The front wheel of a tow tug is turned by this gear, which sits on the vertical steering spindle and is driven by an 18-tooth pinion of module 2.5, 112.5 mm away, with its teeth from z 295 to 325 above the floor. The spindle offers a 35 mm seat with a 10 mm key standing 3 mm proud from z 281 to 317, and an M30 thread from z 318 for the nut that sets the bearings; the upper bearing's inner ring ends at z 281 and has to be pressed down through the gear, and a shaft seal for 50 mm lies at z 284 to 292, in a housing that ends at z 292. Peak torque is 150 N m over 90 degrees each way, and guards leave a radius of 95 mm; 60 a year.

The distance and pinion fix the teeth: 2 × 112.5 / 2.5 - 18 = 72, so the pitch diameter is 180 mm and the tips reach 92.5 mm, inside the guards. At 150 N m the tooth force is 150 / 0.09 = 1,670 N. On a 25 mm face that bends the tooth with about 60 MPa, modest for 42CrMo4. The teeth are hobbed and induction hardened for wear, as the tug works mostly near straight ahead and the same few teeth do the work.

A 50 mm hub reaches 16 mm below the teeth. It presses on the bearing's inner ring, so one nut on top sets the bearings, and the seal runs on its outside. The teeth start at z 297, 5 mm above the housing. The top at z 322 stands over the start of the thread, so the nut bears on the gear.

The bore is ground to 35 mm after hardening. Six 25 mm holes take out about 0.6 kg.

The part in CadQuery (millimetres):

```python
"""Steering gear. z = 0 is the underside of the teeth."""

import math
import cadquery as cq


def cos(degrees):
    return math.cos(math.radians(degrees))


SEAL_D = 50
GEAR_BORE = 35
BEARING_T = 19
BEARING_Z = (222, 262)
MODULE = 2.5
GEAR_TEETH = 72
BACKLASH = 0.15
GEAR_Z = 297
GEAR_W = 25
GEAR_HOLES = (56, 25, 6)  # radius, diameter, count


def keyway(width, to):
    """A hub's keyway toward +x, right through."""
    return cq.Workplane("XY").box(to, width, 1000).translate((to / 2, 0, 0))


GEAR_KEY = (10, 8, 36, 5, 3.3)
GEAR_HUB_Z = BEARING_Z[1] + BEARING_T


def teeth(count):
    """An involute spur gear's outline, 20 degrees, with a tooth on +x."""
    pitch = MODULE * count / 2
    base, root, tip = pitch * cos(20), pitch - 1.25 * MODULE, pitch + MODULE
    involute = lambda r: math.tan(math.acos(base / r)) - math.acos(base / r)
    half = lambda r: (math.pi * MODULE / 2 - BACKLASH) / (2 * pitch) + involute(pitch) - involute(r)
    start = max(base, root + 0.4 * MODULE)
    foot, middle = half(start) + 0.2 * MODULE / root, (start + tip) / 2 - 0.3
    fillet_r = root + 0.35 * (start - root)
    fillet_a = half(start) + 0.05 * MODULE / root

    outline = cq.Workplane("XY").moveTo(root * math.cos(foot), -root * math.sin(foot))
    for k in range(count):
        at = lambda r, a: (r * math.cos(2 * math.pi * k / count + a), r * math.sin(2 * math.pi * k / count + a))
        outline = (
            outline
            .threePointArc(at(fillet_r, -fillet_a), at(start, -half(start)))
            .threePointArc(at(middle, -half(middle)), at(tip, -half(tip)))
            .threePointArc(at(tip, 0), at(tip, half(tip)))
            .threePointArc(at(middle, half(middle)), at(start, half(start)))
            .threePointArc(at(fillet_r, fillet_a), at(root, foot))
            .threePointArc(at(root, math.pi / count), at(root, 2 * math.pi / count - foot))
        )
    return outline.close()


hub = GEAR_Z - GEAR_HUB_Z
boss = (
    cq.Workplane("XZ")
    .polyline([(0, 0), (SEAL_D / 2, 0), (SEAL_D / 2, 1 - hub), (SEAL_D / 2 - 1, -hub), (0, -hub)])
    .close()
    .revolve(360, (0, 0, 0), (0, 1, 0))
)
bore = GEAR_BORE / 2
shaft = (
    cq.Workplane("XZ")
    .polyline([(0, -hub), (bore + 0.5, -hub), (bore, 0.5 - hub), (bore, GEAR_W - 0.5), (bore + 0.5, GEAR_W), (0, GEAR_W)])
    .close()
    .revolve(360, (0, 0, 0), (0, 1, 0))
)
holes = (
    cq.Workplane("XY")
    .polarArray(GEAR_HOLES[0], 30, 360, GEAR_HOLES[2])
    .circle(GEAR_HOLES[1] / 2)
    .extrude(GEAR_W)
)

gear = (
    teeth(GEAR_TEETH)
    .extrude(GEAR_W, combine=False)
    .union(boss)
    .cut(shaft)
    .cut(keyway(GEAR_KEY[0], GEAR_BORE / 2 + GEAR_KEY[4]))
    .cut(holes)
)

result = gear
```
